- Closes off the end of a gantry's beam from the front and from above, and on one end carries a signal tower.
- Datum: the beam's axis, 167 mm in from its end; x along the beam, z up.
- Beam: 150 mm square. Its top has M5 threads at x ±37 and ±97, y 0.
- The beam stands on a foot pad, whose top is at z -75. The pad juts out 40 mm ahead of the beam, from x -178 to 112.
- An end stop on the beam reaches to x -168; the beam ends at x 167.
- Signal tower: 190 g, 193 mm high, foot 76 × 45 mm, centred at x 67. It shares the threads at x 37 and 97.
- Must come off from above without disturbing the beam.
- Workshop air with coolant mist; 120 a year, the same piece for both ends.

This is a light cover, so 1.5 mm DC01 sheet is enough, laser-cut and bent from one blank. The top lies flat on the beam and gives the tower a firm seat. It is bent down into a front that stands 40 mm ahead of the beam, flush with the foot pad's edge, and ends 1 mm above the pad, and two wings turn back from the front to within 1 mm of the beam's face. The wings close the sides and stiffen the front.

Its length of 334 mm runs from 1 mm short of the end stop to the beam's end. Gaps at the upper corners keep top and wings apart, so the corners need no welding. Four 5.5 mm holes match the threads. They lie symmetrically, so one piece fits both ends, and the tower's screws simply replace two of the others. Powder coat protects it.

The part in build123d (millimetres):

```python
"""End housing."""

from functools import cache
from build123d import *

X, Y, Z = Vector(1, 0, 0), Vector(0, 1, 0), Vector(0, 0, 1)
BOTH = (-1, 1)
UP = (Align.CENTER, Align.CENTER, Align.MIN)
CUT = Mode.SUBTRACT
CLEAR = {3: 3.4, 4: 4.5, 5: 5.5, 6: 6.6, 8: 9, 10: 11, 12: 13.5, 16: 17.5}  # ISO 273 clearance holes
EDGE_BREAK = 0.3  # brushed or milled onto the cut edges of pieces that are too large for the tumbler
SHEET = 1.5  # covers and trays
TUBE = 150
FACE = TUBE / 2
HOUSING_L, HOUSING_OUT, HOUSING_TOP = 334, 40, 175
TOWER_AT = 67
HOUSING_SCREWS = [(i * TOWER_AT + j * 30, 0, FACE) for i in BOTH for j in BOTH]


def facing(point, way, x_dir=None):
    """A place at the point whose z points the given way."""
    way = Vector(way)
    return Plane(origin=point, x_dir=x_dir or (X if abs(way.X) < 0.9 else Y), z_dir=way).location


def holes(points, way, d, depth):
    """Drills the part in hand from each point."""
    with Locations(*[facing(p, way) for p in points]):
        Cylinder(d / 2, depth, align=UP, mode=CUT)


def outline(corners, plane=Plane.XY):
    """A sketch through corners (u, v) or (u, v, radius)."""
    points = [c[:2] for c in corners]
    turn = sum(a[0] * b[1] - a[1] * b[0] for a, b in zip(points, points[1:] + points[:1]))
    with BuildSketch(plane) as sketch:
        Polygon(*(points if turn > 0 else points[::-1]), align=None)
        for c in corners:
            if len(c) > 2:
                fillet(sketch.vertices().sort_by_distance((*c[:2], 0))[0], c[2])
    return sketch.sketch


def folded(line, t, radius, plane):
    """The section of a bent sheet. The line is its outer face and turns left; the metal lies to its left."""
    line = [Vector(p) for p in line]
    lefts = [Z.cross((b - a).normalized()) for a, b in zip(line, line[1:])]
    inner = [p + (m + n) * (t / (1 + m.dot(n))) for p, m, n in zip(line, lefts[:1] + lefts, lefts + lefts[-1:])]
    rounded = lambda points, r: [(p.X, p.Y, r) if 0 < k < len(points) - 1 else (p.X, p.Y) for k, p in enumerate(points)]
    return outline(rounded(line, radius + t) + rounded(inner, radius)[::-1], plane)


def break_edges(piece, t, size):
    """Chamfers the cut edges of the sheet in hand, t thick, on both sides. A size of 0 leaves them as the laser does."""
    if size:
        cuts = piece.faces().filter_by(lambda face: face.area < t / 2 * sum(edge.length for edge in face.edges()))
        sides = set((piece.faces() - cuts).edges())
        chamfer([edge for edge in cuts.edges() if edge in sides], size)


@cache
def make_end_housing(edge=EDGE_BREAK):
    """Covers the beam's end from the front and from above; the beam's axis is its x."""
    front, top, gap, half = -FACE - HOUSING_OUT, FACE + SHEET, 2 * SHEET + 0.5, HOUSING_L / 2
    with BuildPart() as housing:
        extrude(folded([(front + HOUSING_TOP, top), (front, top), (front, 1 - FACE)], SHEET, SHEET, Plane.YZ), half - gap, both=True)
        wings = folded([(-half, -FACE - 1), (-half, front), (half, front), (half, -FACE - 1)], SHEET, SHEET, Plane.XY.offset(1 - FACE))
        extrude(wings, top - gap + FACE - 1)
        holes(HOUSING_SCREWS, Z, CLEAR[5], SHEET)
        break_edges(housing, SHEET, edge)
    return housing.part


result = make_end_housing()
```
